Compressed air from a diesel's turbocharger, at 1.6 bar and roughly 180 °C, has to be spread over the 39 level tubes of a charge-air cooler, whose upright aluminium header plate is 100 mm wide and 900 mm long; 300 sets are built a year. Measured from the header's lower end and outward from its face, the tubes take up the first 792 mm, and the air arrives from the engine's side through a stub of 76 mm outside and 70 mm inside diameter, centred 851 mm up and 44 mm out, above the fan's shroud. Two lugs that carry this side of the cooler, each with a face 90 mm high and 40 mm wide, sit on the same wall, centred 76 and 716 mm up and 65 mm out; separate plates close the ends, and a steel channel stands 106 mm out.

The air comes in above the tubes, so the tank runs the header's full 900 mm and turns the flow down past the core. Its inside section of 90 x 97 = 8,730 mm² is more than twice that of the 70 mm inlet.

It is a trough, 100 mm wide and 102 mm deep, from one laser-cut sheet with two bends. The depth leaves 4 mm to the channel. It also keeps stub and lugs on flat metal: the outer bend begins 89 mm from the header, the stub ends at 82 and the lugs at 85, with room for a weld.

The sheet is 5052-H32, because it must be welded to an aluminium core and folded. At 5 mm, the plain side wall sees about 0.16 x 97² / 8 = 188 N mm per mm, or 45 MPa. Round the inlet hole, the welded stub and the nearby end plate stiffen it.

The hole matches the stub's bore, so no edge stands in the stream.

The model, in build123d:

```python
"""Cooler inlet tank.

The origin is the middle of the header's outer face. x points down, so that a height above the header's lower end is 450 - x;
y points away from the engine, and z outward from the header."""

import math
from build123d import *

RIGHT, LEFT = SIDES = (-1, 1)
AFT = (-1, 0, 0)
T = 1.5
FRAME_T = 4
BEND_R = 3
CRANK_Z = 830
FAN_RISE = 220
CHARGE_Z = 675
CHARGE_D = 76
FAN_Z = CRANK_Z + FAN_RISE
RADIATOR_X = 2560
COOLER_T = 5
COOLER_BEND_R = 8
STUB_T = 3
AIR_TANK_Y = 390
AIR_TANK_W = 100
AIR_TANK_H = 102
AIR_TANK_ZS = (-396, 504)
AIR_STUB_Y = 434
LUG_T = 12
GROMMET_LIP = 3
AIR_TANK_X = FRAME_T + GROMMET_LIP + LUG_T + AIR_TANK_W / 2
HEADER_DZ = CRANK_Z + CHARGE_Z - FAN_Z
RADIATOR = Location((RADIATOR_X, 0, FAN_Z))
CUT = Mode.SUBTRACT


def plane(axis, at=0):
    return {"X": Plane.YZ.offset(at), "Y": Plane.XZ.offset(-at), "Z": Plane.XY.offset(at)}[axis]


def prism(axis, sketch, start, end, mode=Mode.ADD):
    """Extrudes a section along an axis."""
    extrude(plane(axis, start) * sketch, end - start, dir=getattr(Axis, axis).direction, mode=mode)


def disc(d, bore=0, at=((0, 0),)):
    centres = [Plane((u, v, 0)) for u, v in at]
    return Sketch([Face(Wire.make_circle(d / 2, c), [Wire.make_circle(bore / 2, c)] if bore else []) for c in centres])


def outline(points):
    """A polygon; a third number rounds that corner."""
    line, edges, marks = [Vector(p[:2]) for p in points], [], []
    for before, p, after, (_, _, *radius) in zip(line[-1:] + line, line, line[1:] + line, points):
        if any(radius):
            a, b = (before - p).normalized(), (after - p).normalized()
            half = math.acos(a.dot(b)) / 2
            leg, crown = radius[0] / math.tan(half), radius[0] / math.sin(half) - radius[0]
            marks.append([p + a * leg, p + (a + b).normalized() * crown, p + b * leg])
        else:
            marks.append([p])
    for corner, following in zip(marks, marks[1:] + marks):
        if len(corner) > 1:
            edges.append(Edge.make_three_point_arc(*corner))
        edges.append(Edge.make_line(corner[-1], following[0]))
    return Face(Wire(edges))


def bent(points, t, least_r=BEND_R):
    """The section of folded sheet: the metal lies to the left of the line."""
    line = [Vector(p) for p in points]
    lefts = [Vector(0, 0, 1).cross(b - a).normalized() for a, b in zip(line, line[1:])]
    near, far, r = [], [], max(t, least_r)
    for p, a, b in zip(line, [lefts[0], *lefts], [*lefts, lefts[-1]]):
        q, turn = p + (a + b) * (t / (1 + a.dot(b))), a.cross(b).Z
        radii = (0, 0) if abs(turn) < 1e-9 else (r + t, r) if turn > 0 else (r, r + t)
        near.append((p.X, p.Y, radii[0]))
        far.append((q.X, q.Y, radii[1]))
    return outline(near + far[::-1])


def fold(axis, points, start, end, t=T, least_r=BEND_R):
    prism(axis, bent(points, t, least_r), start, end)


def facing(point, direction):
    """A place whose z points along a direction."""
    return Plane(point, z_dir=direction).location


AIR_TANKS = {s: RADIATOR * Plane((AIR_TANK_X, s * AIR_TANK_Y, sum(AIR_TANK_ZS) / 2), (0, 0, s), (0, s, 0)).location for s in SIDES}
AIR_TANK_L = AIR_TANK_ZS[1] - AIR_TANK_ZS[0]
AIR_STUBS = {s: RADIATOR * facing((AIR_TANK_X - AIR_TANK_W / 2, s * AIR_STUB_Y, HEADER_DZ), AFT) for s in SIDES}


def cooler_tank(w, h, length, place, ports):
    """A folded trough. Each port is the place of a stub, neck or boss, and its bore."""
    with BuildPart() as part:
        fold("X", [(w / 2, 0), (w / 2, h), (-w / 2, h), (-w / 2, 0)], -length / 2, length / 2, COOLER_T, COOLER_BEND_R)
        for port, bore in ports:
            extrude(place.inverse() * port * disc(bore), -COOLER_T, mode=CUT)
    return part.part


side = RIGHT

result = cooler_tank(AIR_TANK_W, AIR_TANK_H, AIR_TANK_L, AIR_TANKS[side], [(AIR_STUBS[side], CHARGE_D - 2 * STUB_T)])
```
